A robot's forearm is a hollow beam split lengthwise down its middle plane. You have the right half; the left half meets it edge to edge on that plane.

Three bearing bosses cross the beam, at 0, 280 and 1,680 mm along. Each has a 78 mm spigot that passes through your side wall, and a shoulder 46 mm from the middle plane for the wall to rest on. The spigots end at 60.5 mm, and nothing of yours may stand further out. Over the middle boss a bent steel strap, 4 mm thick and 80 mm wide, lies across the middle plane against the inside of the top flanges, and runs 70 mm to each side of their ridge. The flanges are welded to each other and to the strap there, and it carries their pull over the ridge.

The arm pivots at 280 mm. At 1,680 mm the load is 2.05 kN downward at worst, shared equally by the halves, millions of times. Around the two end pins stay within 58 mm; above and below the middle pin there is free room. Low mass matters, since it all swings. 300 a year, painted, in a damp hall.

The bending moment peaks at the pivot and falls to nothing at the ends, so the depth should follow it. Folded sheet does that cheaply: a 4 mm S235 blank, laser-cut, with three flanges bent up on the brake.

The bottom flange is straight, 55 mm below the pins. The top one is in two straight runs that rise from 55 mm at the ends to a ridge 125 mm above the pivot. That makes the beam 180 mm deep there and 110 mm at its ends. The flanges reach 50 mm from the wall's outer face to the middle plane, ready for the seam weld. The rounded ends have no flange and stay inside the 58 mm.

This half carries 1.03 kN x 1.4 m = 1.4 kN m. Through the boss hole the section modulus is about 39,000 mm³, so that is 37 MPa, low enough for welded seams. The three boss holes are 78.4 mm, an easy fit before welding.

CAD program (build123d, mm):

```python
"""Forearm right. x runs along the beam from the pin at 0 mm; the wall's outer face is z = 0, the beam's middle plane z = 50, and the ridge points to -y."""

import math
from functools import cache
from build123d import *

RATIO = 6
FOREARM = 1400
TAIL = FOREARM / (RATIO - 1)
FOREARM_W, FOREARM_T, FOREARM_END, FOREARM_HUMP = 100, 4, 55, 125
BRUSH_BREAK = 0.3
BELOW = (Align.CENTER, Align.CENTER, Align.MAX)


def drill(points, d, depth, on=Location()):
    """Holes down from the plane z = 0 of the place named by on."""
    with Locations(*[on * Pos(*p) for p in points]):
        Cylinder(d / 2, depth, align=BELOW, mode=Mode.SUBTRACT)


def rims(part, axis=Axis.Z):
    """The outer edges of the first and the last face along an axis."""
    faces = part.faces().filter_by(axis).sort_by(axis)
    return faces[0].outer_wire().edges() + faces[-1].outer_wire().edges()


def folded(points, thickness, radius=None):
    """The section of a sheet whose outside runs anticlockwise through points; the usual inner radius is its thickness."""
    corner, radius = [Vector(p) for p in points], radius or thickness
    inward = [Vector(0, 0, 1).cross(b - a).normalized() for a, b in zip(corner, corner[1:])]
    inner = [p + (m + n) * (thickness / (1 + m.dot(n))) for p, m, n in zip(corner, [inward[0], *inward], [*inward, inward[-1]])]
    with BuildSketch() as sketch:
        with BuildLine():
            FilletPolyline(*corner, radius=radius + thickness)
            FilletPolyline(*inner, radius=radius)
            Line(corner[0], inner[0])
            Line(corner[-1], inner[-1])
        make_face()
    return sketch.sketch


def forearm_edges():
    """The three bend lines of a forearm half, anticlockwise round its web; origin at the pin at 0 mm."""
    end, hump = FOREARM_END - 2 * FOREARM_T, Vector(TAIL, FOREARM_HUMP - 2 * FOREARM_T)
    tail, tip = Vector(0, 0), Vector(TAIL + FOREARM, 0)
    touch = [centre + (hump - centre).normalized().rotate(Axis.Z, way * math.degrees(math.acos(end / (hump - centre).length))) * end for centre, way in ((tip, -1), (tail, 1))]
    return [(tail - (0, end), tip - (0, end)), (touch[0], hump), (hump, touch[1])]


FOREARM_PINS, BOSS_SPIGOT = [(0, 0), (TAIL, 0), (TAIL + FOREARM, 0)], 78


def forearm_web():
    with BuildSketch() as sketch:
        (a, b), (c, d), (_, e) = forearm_edges()
        with BuildLine():
            Line(a, b)
            TangentArc(b, c, tangent=b - a)
            Polyline(c, d, e)
            TangentArc(e, a, tangent=e - d)
        make_face()
    return sketch.sketch


@cache
def forearm_flange(length):
    """Along z, with its bend and a strip of the web."""
    t = FOREARM_T
    with BuildPart() as part:
        extrude(folded([(-t / 2, 0), (2 * t, 0), (2 * t, FOREARM_W / 2)], t), length, dir=(0, 0, 1))
        chamfer(rims(part), BRUSH_BREAK)
    return part.part


def make_forearm_left():
    """A tapered channel; two are welded along the middle of the forearm, and across the hump onto the strap."""
    t = FOREARM_T
    with BuildPart() as part:
        extrude(forearm_web(), t, dir=(0, 0, 1))
        chamfer(rims(part), BRUSH_BREAK)
        for a, b in forearm_edges():
            along = (b - a).normalized()
            add(Plane(b, x_dir=along.cross(Vector(0, 0, 1)), z_dir=-along) * forearm_flange((b - a).length))
        drill(FOREARM_PINS, BOSS_SPIGOT + 0.4, t, Pos(0, 0, t))
    return part.part


left = make_forearm_left()
with BuildPart() as part:
    add(left)
    mirror(about=Plane.XZ, mode=Mode.REPLACE)

result = part.part
```
